People push a welding table about by its side screens. A short post at each front corner must carry that push down into the tray.

Datum: the top of the tray's rim, at the post's back. The post passes a slot in the rim, 27 wide and 14 front to back. Below it 90 is free, down to the foot of the tray's end, a 1.5 thick fold that lies on the floor. A bracket 4 thick stands behind the post there, with 9 mm holes for M8 bolts at 40 and 76 down. The bolts come from the rear, and there is no reach to the front for a nut. On top a rectangular tube, 25 wide and 15 deep, is welded on. Its back meets the post's back 108.6 up, and it leans to the rear at 43.5° from upright.

The push is 200 N sideways, 470 up and 320 behind the post. Assume that the screen's sheet doesn't help.

Sideways bending is largest at the upper bolt: 200 N × 510 mm = 102 N m. The push also twists the post with 200 × 320 = 64 N m. A solid flat bar, 25 mm along the push and 12 mm thick, fills the slot with 1 mm to spare all round. Less the bolt hole, it sees 84 MPa in bending; the full section above sees about 72 MPa in shear. Together that is some 150 MPa, and S235 holds it.

The bar's thickness also replaces the nuts: both holes are tapped M8 right through, for 12 mm of thread. It runs 88 mm below the rim, 2 mm clear of the tray end's foot.

The top is sawn at 43.5°, square to the leaning tube. The cut face is 16.5 mm long and closes the tube's 15 mm end. Sawing, drilling and tapping bar stock is enough. The bolted face is masked from the powder coat.

CAD program (FreeCAD, mm):

```python
"""Screen post."""

import FreeCAD as App
import Part
from FreeCAD import Vector
from math import atan2, degrees, radians, tan

TABLE_W = 940
SCREEN_H = 470
NOSE_H = 117
KNEE_Y = -135
STAY_W = 25
STAY_DEPTH = 21
POST_T = 12
POST_SUNK = 88
POST_BOLTS = (40, 76)
Y = Vector(0, 1, 0)


def drill(shape, points, way, d, depth=4):
    """Holes that start at these points and run against way, to this depth."""
    return shape.cut([Part.makeCylinder(d / 2, depth, p, -way) for p in points])


HALF_D = TABLE_W / 2
SLOPE = degrees(atan2(SCREEN_H - NOSE_H, KNEE_Y + HALF_D))
POST_H = NOSE_H - STAY_DEPTH * tan(radians(90 - SLOPE) / 2)  # of its back, above the rim
STAY_MITRE = 90 - SLOPE


def make_screen_post():
    """A flat bar, tapped M8, whose top is cut square to the stay. Its back is y = 0 and the tray's rim z = 0"""
    x = -STAY_W / 2
    profile = Part.makePolygon([
        Vector(x, -POST_T, -POST_SUNK),
        Vector(x, 0, -POST_SUNK),
        Vector(x, 0, POST_H),
        Vector(x, -POST_T, POST_H + POST_T * tan(radians(STAY_MITRE))),
        Vector(x, -POST_T, -POST_SUNK),
    ])
    post = Part.Face(profile).extrude(Vector(STAY_W, 0, 0))
    return drill(post, [Vector(0, 0, -z) for z in POST_BOLTS], Y, 8, POST_T)


result = make_screen_post()
Part.show(result)
```
